The wax-filled motor pots of our pool ROV need a closure that pupils press in by hand and can lift again with a thumb. It holds the wax in and lets two wires out.

Depths run inward from the pot's mouth. The pot is 31 mm across outside. Its bore is 29.2 mm, with a bead that narrows it to 28.6 mm from 0.5 to 0.9 mm deep. The bead's flanks slope about 30 degrees and end at 1.4 mm. Beyond that the bore is 29.2 mm, closing in by 0.55 degrees a side.

The wires are 1 mm thick, side by side on the axis, 1.1 mm between centres. Their knot, 4.4 mm across, lies from 1.1 to 3.6 mm deep and must not pull through. Solder tags reach up to 6.7 mm deep and need at least 2.5 mm of wax over them.

At 4 m the water presses with 40 kPa. Annual need: 30,000.

LDPE is soft enough to seal by its own squeeze and to strip out of a mould. The plug seals twice: 0.2 mm tight on diameter in the bead, then 0.1 mm tight in the bore behind it. That second band is 0.34 mm a side larger than the bead, so it snaps and holds. Its flank slopes about 25 degrees, which lets a thumb pull it out.

The flange is 32.5 mm across and stands 0.75 mm beyond the pot as a thumb edge. It also takes the water's push, 0.04 MPa x 660 mm² = 26 N, on the pot's rim.

Inside the flange, a sunken ring leaves the plug as a thin wall that can flex inward. The middle rises again, 19 mm across, to make room for the knot. The plug ends 3.7 mm deep, so 3 mm of wax covers the tags. The 2.38 mm drilled hole passes both wires, 2.1 mm together, but not the knot. The wall is 1.2 mm in the flange and the ring's floor, and 0.9 mm in the middle, under a shallow dimple.

The part in FreeCAD (millimetres):

```python
"""Cap."""

import math
import FreeCAD as App
import Part
from FreeCAD import Vector

DRAFT = 1  # degrees, on moulded faces
CANISTER_D = 31  # at the mouth
CANISTER_L = 50
CANISTER_WALL = 0.9
CANISTER_DRAFT = 0.55
BEAD = 0.3  # inside the mouth; both its flanks slope 30 degrees, so that it strips off the core and a thumb lifts the cap
BEAD_RAMP, BEAD_LAND = 0.5, 0.4
CENTRE_HOLE_D = 2.38
CAP_D = 32.5  # its flange stands out for the thumb
CAP_WALL = 1.2
CAP_DISH = 3.7  # from the canister's mouth to the plug's end
CAP_DISH_D = 26
CAP_BOSS_D, CAP_BOSS_H = 19, 3
CAP_DIMPLE_D, CAP_DIMPLE_H = 13, 0.3
NECK_GRIP, BAND_GRIP = 0.2, 0.1  # the plug seals twice: interference on the diameter, in the bead and in the bore behind it
CAP_BAND, CAP_LEAD = 0.8, 0.6  # length of that band, and the lead-in on the radius


def tan(degrees):
    return math.tan(math.radians(degrees))


def canister_r(z):
    """The canister's outside radius at z, which here is 0 at its closed end and -CANISTER_L at its mouth."""
    return CANISTER_D / 2 - (CANISTER_L + z) * tan(CANISTER_DRAFT)


def bore_r(depth):
    """The canister's inside radius, so deep in from its mouth."""
    return canister_r(depth - CANISTER_L) - CANISTER_WALL


BEAD_L = 2 * BEAD_RAMP + BEAD_LAND
BEAD_R = bore_r(0) - BEAD
CAP_R = CAP_D / 2
CAP_FLOOR = CAP_DISH - CAP_WALL  # the cap's z = 0 lies on the canister's mouth, and +z points into it
CAP_CROWN = CAP_FLOOR - CAP_BOSS_H
CAP_CEILING = CAP_CROWN + CAP_WALL
BAND_END = BEAD_L + CAP_BAND


def cap_end():
    """The half section of the face that presses on the wax, from the axis out to the plug's lead-in."""
    boss = CAP_BOSS_D / 2 - CAP_WALL
    return [(0, CAP_CEILING), (boss - CAP_WALL / 4, CAP_CEILING), (boss, CAP_DISH), (bore_r(BAND_END) - CAP_LEAD, CAP_DISH)]


def cap_inside():
    """That face, the band, the flank that presses behind the bead and draws the flange down, the neck, and the flange's underside."""
    band = [(bore_r(depth) + BAND_GRIP / 2, depth) for depth in (BAND_END, BEAD_L)]
    neck = [(BEAD_R + NECK_GRIP / 2, depth) for depth in (BEAD_RAMP + BEAD_LAND, BEAD_RAMP)]
    return [*cap_end(), *band, *neck, (bore_r(0) + BAND_GRIP / 2, 0), (CAP_R, 0)]


def rounded_profile(points, corners, radius):
    """A closed face in the XZ plane through the (r, z) points, with the given corners rounded."""
    vectors = [Vector(r, 0, z) for r, z in points]
    edges = []
    start = vectors[0]
    for i in range(1, len(points)):
        corner = vectors[i]
        if points[i] in corners:
            back = (vectors[i - 1] - corner).normalize()
            ahead = (vectors[(i + 1) % len(points)] - corner).normalize()
            half_angle = back.getAngle(ahead) / 2
            setback = radius / math.tan(half_angle)
            arc_start = corner + back * setback
            arc_middle = corner + (back + ahead).normalize() * (radius / math.sin(half_angle) - radius)
            arc_end = corner + ahead * setback
            edges.append(Part.LineSegment(start, arc_start).toShape())
            edges.append(Part.Arc(arc_start, arc_middle, arc_end).toShape())
            start = arc_end
        else:
            edges.append(Part.LineSegment(start, corner).toShape())
            start = corner
    edges.append(Part.LineSegment(start, vectors[0]).toShape())
    return Part.Face(Part.Wire(edges))


def cap_moulding():
    dish, boss, dimple, lean = CAP_DISH_D / 2, CAP_BOSS_D / 2, CAP_DIMPLE_D / 2, CAP_WALL / 4
    outside = [(CAP_R - CAP_WALL * tan(DRAFT), -CAP_WALL), (dish + lean / 2, -CAP_WALL), (dish - lean / 2, CAP_FLOOR), (boss, CAP_FLOOR), (boss - lean, CAP_CROWN),
               (dimple + CAP_DIMPLE_H, CAP_CROWN), (dimple, CAP_CROWN + CAP_DIMPLE_H), (0, CAP_CROWN + CAP_DIMPLE_H)]
    half = rounded_profile(cap_inside() + outside, outside[:5], CAP_WALL / 2)
    return Part.makeSolid(half.revolve(Vector(0, 0, 0), Vector(0, 0, 1), 360))


moulding = cap_moulding()
hole = Part.makeCylinder(CENTRE_HOLE_D / 2, CAP_WALL + CAP_DISH, Vector(0, 0, -CAP_WALL))

result = moulding.cut(hole)
Part.show(result)
```
